We need the top of a SCARA robot's pedestal, 400 a year. It joins the column to the shoulder reducer. Datum: shoulder axis and the column's top face, x to the rear.

- Column: 239 x 174 outside, x from -99 to 140, front corners rounded to 104. M8 threads at (-68, ±64), (52, ±75), (127, ±74). 6 mm dowels at (-90, 0) and (90, 74), 10 proud. Inside, a 158 circle is free.
- Reducer: 44 long, fixed pilot 110, sixteen M5 on 100. Its 142 ring turns from 18 above the seat. Its output face must stand at z = 27; the arm's underside is at 25.
- Motor adapter, from below: spigot 82, four M5 on 120, shoulder 12 below the reducer's seat.
- Two steel strike plates, 40 x 19 x 4, flush in the sides at x = 89, each with two M4 26 apart.
- Stop post under the arm: 30 across with its buffer, 138 from the shoulder axis, down to z = -1. It swings round the front and meets a strike plate at 132 degrees either way.
- Zero marks: a 3 mm notch in the arm's end is set against a 3 mm mark in either side of the head, at x = 0, z = 17.

Loads: 555 N m tilt, 304 N m torque, 60 kN on a strike plate in a crash. Dry hall.

The output height puts the reducer's seat 17 mm below the column's top, so the head is a 20 mm plate with a cup hanging into the column. The cup is 134 across and its collar 154, inside the free 158 circle. A 146 pocket leaves 2 mm round the turning ring.

It is milled from 6061 plate. The 110 seat and the 82 adapter bore are cut in one set-up, so motor and reducer share an axis. Where collar and plate join, a ring 4 mm wide carries the tilt: 555,000 / (π x 75² x 4) is about 8 MPa direct stress.

The front dowel has a round hole. The rear one has a 7 x 6 slot pointing at it, so the dowels' spacing may vary. M8 heads are sunk 9 mm, below the passing arm. Each strike plate lies in a 4 mm recess, so that the post strikes steel and not the aluminium. Paint is kept off the seats.

CAD program (build123d, mm):

```python
"""Pedestal head."""

import math
from build123d import *

PITCH = {3: 0.5, 4: 0.7, 5: 0.8, 6: 1, 8: 1.25, 10: 1.5, 12: 1.75}
CLEAR = {3: 3.4, 4: 4.5, 5: 5.5, 6: 6.6, 8: 9}
SINK = {4: 7.5, 5: 9.5, 6: 11, 8: 14}
RUN_OUT = 2.5
LEAD_IN = 0.5
DOWEL_D = 6
COLUMN_FRONT, COLUMN_BACK, COLUMN_HALF = -99, 140, 87
FRONT_FLAT, SIDE_FLAT, SHOULDER_R = 42, -58, 104  # where the flats end, and the round corner between them
COLUMN_SCREWS = [(x, side * y) for x, y in ((-68, 64), (52, 75), (127, 74)) for side in (1, -1)]
COLUMN_SINK = 9
COLUMN_DOWELS = [(-90, 0), (90, 74)]
DOWEL_DEPTH = 10.2
DOWEL_SLOT = (7, DOWEL_D)  # the first dowel goes in a hole, and the second in a slot that points at it
PEDESTAL_H, HEAD_T = 339, 20
HEAD_Z = PEDESTAL_H - HEAD_T
HEAD_BOSS, HEAD_CUP = (154, 9), 134
STRIKE_X, STRIKE, STRIKE_T, STRIKE_GAP, STRIKE_SCREWS = 89, (40, 19), 4, 1.5, [(-13, 0), (13, 0)]
STRIKE_THREAD = 9.5
ZERO_MARK_D = 3
ZERO_MARK_Z = 17
ARM_Z = 344
ARM_RECESS = 2
GEAR_L = 44
SPLINE_D = 110
SPLINE_PCD = 100
SEAT_POCKET, SEAT_DEPTH, SEAT_FLOOR, SEAT_BORE, SEAT_SINK, SEAT_THREAD = 146, 17, 12, 82, 6, 10
ADAPTER_PCD = 120
BOTTOM = (Align.CENTER, Align.CENTER, Align.MIN)
CENTRE = [(0, 0)]


def polar(r, degrees, centre=(0, 0)):
    return centre[0] + r * math.cos(math.radians(degrees)), centre[1] + r * math.sin(math.radians(degrees))


def bolt_circle(d, count, start=0, centre=(0, 0)):
    return [polar(d / 2, start + 360 * k / count, centre) for k in range(count)]


def corners(size, centre=(0, 0)):
    return [(centre[0] + i * size[0] / 2, centre[1] + j * size[1] / 2) for i, j in ((1, 1), (-1, 1), (-1, -1), (1, -1))]


def outline(points, plane=Plane.XY):
    """A sketch through (u, v) or (u, v, corner radius)."""
    if sum(p[0] * q[1] - p[1] * q[0] for p, q in zip(points, [*points[1:], points[0]])) < 0:
        points = points[::-1]
    with BuildSketch() as sketch:
        with BuildLine():
            Polyline([p[:2] for p in points], close=True)
        make_face()
        for u, v, radius in (p for p in points if len(p) > 2 and p[2]):
            fillet(sketch.vertices().sort_by_distance((u, v, 0))[0], radius)
    return plane * sketch.sketch


def plate(size, radius=0, centre=(0, 0), plane=Plane.XY):
    return outline([(*p, radius) for p in corners(size, centre)], plane)


def turn(*points, mode=Mode.ADD):
    """Revolves the half section (r, z) about Z."""
    revolve(outline(points, Plane.XZ), Axis.Z, mode=mode)


def bosses(points, d, z0, z1, plane=Plane.XY, mode=Mode.ADD):
    with Locations([plane.location * Pos(u, v, min(z0, z1)) for u, v in points]):
        Cylinder(d / 2, abs(z1 - z0), align=BOTTOM, mode=mode)


def holes(points, d, z0, z1, plane=Plane.XY):
    bosses(points, d, z0, z1, plane, Mode.SUBTRACT)


def tapped(points, size, z, depth, plane=Plane.XY):
    """Blind threads from z, upward if depth is positive, each with the tap drill's run-out."""
    holes(points, size, z, z + depth, plane)
    holes(points, size - PITCH[size], z, z + depth + math.copysign(RUN_OUT * PITCH[size], depth), plane)


def slots(points, size, height):
    with Locations(points):
        add(slot_solid(*size, height), mode=Mode.SUBTRACT)


def slot_solid(length, width, height):
    with BuildPart() as slot:
        with BuildSketch():
            SlotOverall(length, width)
        extrude(amount=height)
    return slot.part


SPLINE_BOLTS = bolt_circle(SPLINE_PCD, 16, 11.25)
ADAPTER_BOLTS = bolt_circle(ADAPTER_PCD, 4, 45)
SHOULDER_SEAT_Z = ARM_Z + ARM_RECESS - GEAR_L


def strike_plane(side, z=HEAD_T / 2):
    return Plane((STRIKE_X, side * COLUMN_HALF, z), (1, 0, 0), (0, side, 0))


def column_outline(inset=0):
    """The pedestal's plan: three flats that stand a little proud of two round front corners."""
    front, half = COLUMN_FRONT + inset, COLUMN_HALF - inset
    with BuildSketch() as plan:
        with BuildLine():
            side = Polyline((COLUMN_BACK - inset, 0), (COLUMN_BACK - inset, half), (SIDE_FLAT, half), (SIDE_FLAT - 2.5, half - 3.5))
            nose = Polyline((front + 3.5, FRONT_FLAT + 2.5), (front, FRONT_FLAT), (front, 0))
            RadiusArc(side @ 1, nose @ 0, inset - SHOULDER_R)
            mirror(about=Plane.XZ)
        make_face()
        fillet(plan.vertices().filter_by(lambda v: v.X > 0 and abs(v.Y) > 1), 4)
        fillet(plan.vertices().filter_by(lambda v: front + 1 < v.X < 0 and abs(v.Y) < half - 1), 8.5)
    return plan.sketch


def dowel_holes(points, z, way):
    """Blind reamed holes, each with its drill's run-out."""
    holes(points, DOWEL_D, z, z + way * DOWEL_DEPTH)
    holes(points, DOWEL_D - 0.2, z, z + way * (DOWEL_DEPTH + 1))


def dowel_slot_plane(z=0):
    """At the second dowel, with x along the line from the first."""
    first, second = (Vector(x, y, z) for x, y in COLUMN_DOWELS)
    return Plane(second, second - first, (0, 0, 1))


def dowel_seats(z, way):
    """The hole sets the place, and the slot's flanks the angle, whatever the distance between the dowels."""
    dowel_holes(COLUMN_DOWELS[:1], z, way)
    slots([dowel_slot_plane(min(z, z + way * DOWEL_DEPTH)).location], DOWEL_SLOT, DOWEL_DEPTH)


def reducer_seat():
    """What a housing gives up for a size 32 strain wave unit, its sixteen screws and the motor adapter."""
    pilot, bore = SPLINE_D / 2, SEAT_BORE / 2
    with BuildPart() as seat:
        turn((0, -SEAT_FLOOR), (bore + LEAD_IN, -SEAT_FLOOR), (bore, LEAD_IN - SEAT_FLOOR), (bore, 0), (pilot, 0), (pilot, SEAT_DEPTH - LEAD_IN),
             (pilot + LEAD_IN, SEAT_DEPTH), (SEAT_POCKET / 2, SEAT_DEPTH), (SEAT_POCKET / 2, GEAR_L), (0, GEAR_L))
        bosses(SPLINE_BOLTS, CLEAR[5], -SEAT_FLOOR, 0)
        bosses(SPLINE_BOLTS, SINK[5], -SEAT_FLOOR, SEAT_SINK - SEAT_FLOOR)
    return seat.part


seat = SHOULDER_SEAT_Z - HEAD_Z
with BuildPart() as head:
    extrude(column_outline(), HEAD_T, dir=(0, 0, 1))
    bosses(CENTRE, HEAD_BOSS[0], -HEAD_BOSS[1], 0)
    bosses(CENTRE, HEAD_CUP, seat - SEAT_FLOOR, 0)
    add(Pos(0, 0, seat) * reducer_seat(), mode=Mode.SUBTRACT)
    tapped(ADAPTER_BOLTS, 5, seat - SEAT_FLOOR, SEAT_THREAD)
    dowel_seats(0, 1)
    holes(COLUMN_SCREWS, CLEAR[8], 0, HEAD_T)
    holes(COLUMN_SCREWS, SINK[8], HEAD_T - COLUMN_SINK, HEAD_T)
    for side in (1, -1):
        extrude(plate((STRIKE[0] + STRIKE_GAP, HEAD_T), plane=strike_plane(side)), -STRIKE_T, mode=Mode.SUBTRACT)
        tapped(STRIKE_SCREWS, 4, -STRIKE_T, -STRIKE_THREAD, strike_plane(side))
        holes([(-STRIKE_X, 0)], ZERO_MARK_D, -1, 0, strike_plane(side, ZERO_MARK_Z))

result = head.part
```
